Technicians reach the motor and mounting bolts of a conveyor pedestal through an opening in its side wall, which this part closes, 200 a year. The opening in the 1.5 mm outer skin is 290 × 408 mm with 4 mm corners; directly behind the skin lies a frame with a window 240 mm wide and 338 mm high, and with M4 nuts at 0 and ±132 mm across and ±191 mm up and down from the opening's centre. The wall should stay flush, because totes and people pass close by, and the part is handled bare-handed.

The frame behind the skin gives a ready seat, so the panel can be a plain flat sheet with no folds. At 1.5 mm DC01, the same thickness as the skin, it lies flush with the wall.

It measures 288 × 406 mm with 3 mm corners, which leaves an even gap of 1 mm all round. That is enough for a powder coat and for some error in the welded frame. It laps the frame's window by 24 mm on each side.

Six 4.5 mm holes match the nuts, 12 mm in from the edges. The middle pair holds the top and bottom edges flat against the frame.

Laser cutting is the only forming step. The outer edges are broken by 0.2 mm before coating, so they do not cut a hand.

The model, in FreeCAD:

```python
"""Access panel."""

import FreeCAD as App
import Part
from FreeCAD import Vector

THIN = 1.5
CLEAR = {3: 3.4, 4: 4.5, 5: 5.5, 6: 6.6, 8: 9}
EDGE_BREAK, SHORT_EDGE = 0.2, 15  # the large sheets that a hand meets are brushed to this chamfer before welding and coating, but for short edges in notches
BOTH = (-1, 1)
PANEL_W = 288
PANEL_H = 406
PANEL_MARGIN = 12


def drill(shape, places, d, depth=12):
    """Holes through the wall at each place."""
    return shape.cut([Part.makeCylinder(d / 2, depth, Vector(x, y, -depth / 2)) for x, y in places])


def break_edges(sheet, size):
    """Breaks the cut edges on both skins of a sheet piece. The holes that follow stay square."""
    # the chamfer runs on around the tangent corners
    return sheet.makeChamfer(size, [e for e in sheet.Edges if e.Length > SHORT_EDGE])


PANEL_SCREWS = [(i * (PANEL_W / 2 - PANEL_MARGIN), j * (PANEL_H / 2 - PANEL_MARGIN)) for i in (-1, 0, 1) for j in BOTH]
edge_break = EDGE_BREAK

panel = Part.makeBox(PANEL_W, PANEL_H, THIN, Vector(-PANEL_W / 2, -PANEL_H / 2, -THIN))
panel = panel.makeFillet(3, [e for e in panel.Edges if e.BoundBox.ZLength > THIN / 2])
panel = break_edges(panel, edge_break)
panel = drill(panel, PANEL_SCREWS, CLEAR[4])

result = panel
Part.show(result)
```
